- One-way valve under the drug port of an IV cannula. Liquid from a syringe enters the main bore; nothing flows back.
- Datum: the port's axis, distances along the main bore.
- Port hole: 2.0 mm across, in the bore's wall.
- Seat in the polypropylene hub: 3.6 across at a shoulder 4.1 mm in front, widening to 3.73 at a bead 2.9 mm behind. The shoulder's opening is 2.9.
- The drip runs through the bore at all times, and a 0.7 needle passes at first.
- Pressure from the bore: 3 bar. Contact with blood and drugs for 96 hours.
- 20 million a year, pushed in from behind.

A plain tube does this job. Silicone springs back after days under load and suits blood contact. One extruded section, cut square, needs no mould.

It is 3.9 outside, so the seat squeezes it by 0.30 at the shoulder and 0.17 at the bead. That preload closes the hole with no pressure in the line, and pressure in the bore only adds to it. The 0.5 wall is soft enough for a syringe to fold inward. Squeezed in its seat, the sleeve still leaves a bore of about 2.5 for the drip and the needle.

The length of 7.0 fills the seat from shoulder to bead. It overlaps the hole by 3.1 in front and 1.9 behind. The drug therefore escapes at the nearer rear end, and its pressure pushes the sleeve onto the shoulder.

CAD program (build123d, mm):

```python
"""Valve sleeve. Origin at its front end, 4.1 in front of the port's axis; +X runs to the rear along the main bore."""

from build123d import *

SLEEVE_D = 3.9
SLEEVE_T = 0.5
SLEEVE_L = 7.0

with BuildPart() as sleeve:
    with BuildSketch(Plane.YZ):
        Circle(SLEEVE_D / 2)
        Circle(SLEEVE_D / 2 - SLEEVE_T, mode=Mode.SUBTRACT)
    extrude(amount=SLEEVE_L)

result = sleeve.part
```
